Each of the two hose valves on a vacuum chamber's lid passes through one of these parts, which must let the valve be turned to any direction before it is tightened, and must not leak. It sits in an 18.5 mm hole in the 6 mm steel lid, inside a 25 mm opening in a 5 mm plate lying on top, and takes the valve's G1/4 stub, 13.16 mm across and 22 mm long below a 19 mm hexagon, with a bonded seal 22 mm across and 1.5 mm thick above and a back nut 17 mm across flats and 5 mm thick below, tightened to 10 N m. The hose may be tugged sideways with 150 N, 57 mm above the lid's top face; resin vapour reaches the underside, and the yearly number is 600.

A tapped hole would stop the valve at whatever angle its thread ran out. This is therefore a plain sleeve with a 13.5 mm bore: the stub drops through, is aimed, and is clamped by its nut. I turn it from S235 bar, which welds to the lid.

The flange, 23 mm across, supports the whole 22 mm seal. It is 5 mm thick, so the seal's seat is level with the top of the surrounding plate and the valve's hexagon stands clear above it.

The 18 mm spigot is 9 mm long and ends 3 mm below the lid. That leaves room for a 2 mm weld fillet on the vacuum side, with the nut still clear of the bead. Sleeve, seal and nut take 14 + 1.5 + 5 = 20.5 mm of the 22 mm stub.

The nut clamps with about 10 / (0.2 x 0.01316) = 3.8 kN, or 34 MPa over the spigot's 111 mm². The hose's tug puts 150 x 63 / (π x 9² x 1.4) = 27 MPa in the weld.

CAD program (OpenSCAD, mm):

```openscad
// Valve socket. A plain sleeve: its flange stands on the lid and takes the seal, its spigot takes the back nut.
// Drawn upside down: z = 0 is the lid's top face, and z runs down into the chamber.

$fn = 96;

PLATE = 5;
LID_T = 6;
SOCKET_D = 18;
SOCKET_FLANGE = 23;
BREAK = 0.3;
VALVE_SPIGOT = LID_T + 3;
VALVE_HOLE = 13.5;

// Half the section of a round piece, from (radius, z) corners.
module section() {
    polygon([
        [VALVE_HOLE / 2, -PLATE],
        [SOCKET_FLANGE / 2 - BREAK, -PLATE],
        [SOCKET_FLANGE / 2, BREAK - PLATE],
        [SOCKET_FLANGE / 2, 0],
        [SOCKET_D / 2, 0],
        [SOCKET_D / 2, VALVE_SPIGOT - BREAK],
        [SOCKET_D / 2 - BREAK, VALVE_SPIGOT],
        [VALVE_HOLE / 2, VALVE_SPIGOT]
    ]);
}

rotate_extrude() section();
```
